In a rotor's slip ring unit, the ring farther from the winding needs a conductor to its solder point. Heights are from the shaft collar that the unit rests on.

The far ring has a 19.5 bore and spans 19.6 to 27.7. The near ring, of the same bore and opposite polarity, is in the way from 10.5 to 18.6. The unit's own bore on the shaft has a radius of 6.25. Keep at least 1 mm from both shaft and near ring. Phenolic will be moulded hot round everything, and fills the space between.

The winding's 0.9 mm wire arrives crosswise at radius 21.6, 4.2 high, and is soldered there. Current is 5.5 A at 20 °C. Annual quantity: 100,000.

A strip of copper, 3 x 0.6, stamped and bent, carries 5.5 A at about 3 A/mm². All its bends lie in one plane, with an inside radius of one thickness.

From the solder point it runs straight inward at a height of 3.5, then turns along the shaft at radius 7.6 to 8.2. There it keeps 1.35 from the unit's bore and about 1.4 from the near ring. Only at the far ring's front face does it slope outward at 45°, so it is past the near ring before it rises.

It then lies along the far ring's bore for about 5 mm, its two long edges touching and a thin gap between them for braze. Silver braze suits this joint, as it survives the heat of moulding. The strip stops 1 mm short of the ring's end.

At the outer end an ear, 2.1 mm high above the strip's face, is turned up just outside the wire, which gives the solder a face to wet.

The model, in FreeCAD:

```python
"""Long terminal. The shaft collar is at z = 29.5, and z rises toward the far ring."""

import FreeCAD as App
import Part
from FreeCAD import Vector
from math import pi, sqrt, tan

ring_w = 8.1
ring_gap = 1
ring_z = 40
ring_in_d = 19.5
far_ring_z = ring_z + ring_w + ring_gap
rim_z = far_ring_z + ring_w
strip_w, strip_t, strip_bend, ear_z, ear_r, ear_h = 3, 0.6, 0.6, 33, 22.5, 2.4
buried_r = 7.9
strip_r = sqrt(ring_in_d**2 - strip_w**2) / 2 - strip_t / 2

half_t = strip_t / 2
miter = half_t * tan(pi / 8)  # corner shift along z at the 45 degree bends
slope_z = far_ring_z + strip_r - buried_r

# The two sides of the strip, from the ear to the rim
upper = [
    (ear_r - half_t, ear_z + ear_h),
    (ear_r - half_t, ear_z + half_t),
    (buried_r + half_t, ear_z + half_t),
    (buried_r + half_t, far_ring_z - miter),
    (strip_r + half_t, slope_z - miter),
    (strip_r + half_t, rim_z - 1),
]
lower = [
    (ear_r + half_t, ear_z + ear_h),
    (ear_r + half_t, ear_z - half_t),
    (buried_r - half_t, ear_z - half_t),
    (buried_r - half_t, far_ring_z + miter),
    (strip_r - half_t, slope_z + miter),
    (strip_r - half_t, rim_z - 1),
]

outline = [Vector(x, -strip_w / 2, z) for x, z in upper + lower[::-1]]
profile = Part.Face(Part.makePolygon(outline + outline[:1]))
strip = profile.extrude(Vector(0, strip_w, 0))

# The last bend turns the other way
inside = upper[1:4] + [lower[4]]
outside = lower[1:4] + [upper[4]]
for corners, radius in ((inside, strip_bend), (outside, strip_bend + strip_t)):
    middles = [Vector(x, 0, z) for x, z in corners]
    edges = [
        edge
        for edge in strip.Edges
        if any(edge.CenterOfMass.distanceToPoint(middle) < 1e-4 for middle in middles)
    ]
    strip = strip.makeFillet(radius, edges)

result = strip
Part.show(result)
```
